Wafers 50.8 mm across and 0.28 mm thick are probed by hand, one circuit at a time. The chuck holds the wafer flat by vacuum and makes electrical contact with its back.

- Top flat within 0.01 mm, 11 mm above the insulating collar that carries it.
- Collar: 50 mm across. Two M3 screws come up through it, 11 mm either side of the axis at 0° and 180°, and reach 5 mm into the chuck.
- Vacuum: 53 kPa below air, through a hose barb at 90° with an M5 thread 4.5 mm long and a 6.9 mm gasket.
- Signal lead: a ring lug under an M3 x 6 screw, at 160°.
- Tweezers lay and lift the wafer from 225° and need about 5 mm under its edge.
- For loading, the chuck moves out from under a ring, whose edge is then 31 mm from the chuck's axis.
- Wiped with isopropanol; 18 to 28 °C.
- 40 a year.

At 58 mm across, the chuck reaches 3.6 mm beyond the wafer's edge, and still comes 2 mm clear of the ring for loading.

It is turned from 6061-T6, drilled, lapped for flatness and then given 8 µm of electroless nickel. Bare aluminium grows an insulating oxide; nickel keeps the top and the lead's screw in contact.

Three ring grooves, at radii of 6, 12 and 18 mm, are joined by one radial groove. They are 1.2 mm wide and 0.5 mm deep. Their 283 mm² at 0.053 MPa holds the wafer with about 15 N.

The tweezer notch is 12 mm wide and 2 mm deep and reaches 4.9 mm under the wafer. It ends 1.9 mm outside the last groove, and that land keeps the vacuum in.

The M5 port enters at mid-height, and 2.5 and 1.5 mm drillings lead on to the middle groove. An 8.5 mm spot face gives the gasket a flat seat on the round edge.

CAD program (OpenSCAD, mm):

```openscad
// Chuck. Wafer chuck for 50.8 mm wafers.

$fn = 192;

CHUCK_D = 58;
CHUCK_H = 11;
GROOVES = [6, 12, 18];
GROOVE_W = 1.2;
PASSAGE = 18.5;
SPOT_FACE = 0.4;
BARB_AZ = 90;
LEAD_AZ = 160;
TWEEZER_AZ = 225;
eps = 0.01;

module polar(r, angle) {
    rotate(angle) translate([r, 0, 0]) children();
}

// A place on the rim at mid height, with z pointing outward.
module on_rim(az) {
    translate([0, 0, CHUCK_H / 2])
        rotate([0, 90, az])
            translate([0, 0, CHUCK_D / 2])
                children();
}

// A hole from z0 to z1.
module hole(d, z0, z1) {
    translate([0, 0, z0]) cylinder(d = d, h = z1 - z0);
}

module chuck_blank() {
    rotate_extrude()
        polygon([
            [0, 0],
            [CHUCK_D / 2, 0],
            [CHUCK_D / 2, CHUCK_H - 0.5],
            [(CHUCK_D - 1) / 2, CHUCK_H],
            [0, CHUCK_H]
        ]);
}

module grooves() {
    for (r = GROOVES)
        difference() {
            circle(r + GROOVE_W / 2);
            circle(r - GROOVE_W / 2);
        }
    polar(GROOVES[1], BARB_AZ)
        square([GROOVES[2] - GROOVES[0], GROOVE_W], center = true);
}

module rounded_rectangle(x, y, r) {
    offset(r = r) square([x - 2 * r, y - 2 * r], center = true);
}

module chuck() {
    difference() {
        chuck_blank();

        translate([0, 0, CHUCK_H - 0.5])
            linear_extrude(0.5 + eps) grooves();

        // lets tweezers 5 mm under the wafer
        translate([0, 0, CHUCK_H - 2])
            linear_extrude(2 + eps)
                polar(CHUCK_D / 2, TWEEZER_AZ)
                    rounded_rectangle(17, 12, 3.2);

        polar(GROOVES[1], BARB_AZ) hole(1.5, CHUCK_H / 2, CHUCK_H + eps);

        on_rim(BARB_AZ) {
            hole(2.5, -PASSAGE, eps);
            hole(5, -8, eps); // M5 vacuum port
            hole(8.5, -SPOT_FACE, eps);
        }
        on_rim(LEAD_AZ) hole(3, -9, eps);

        // chuck screws
        for (side = [-90, 90])
            polar(11, BARB_AZ + side) hole(3, -eps, 7.5);
    }
}

chuck();
```
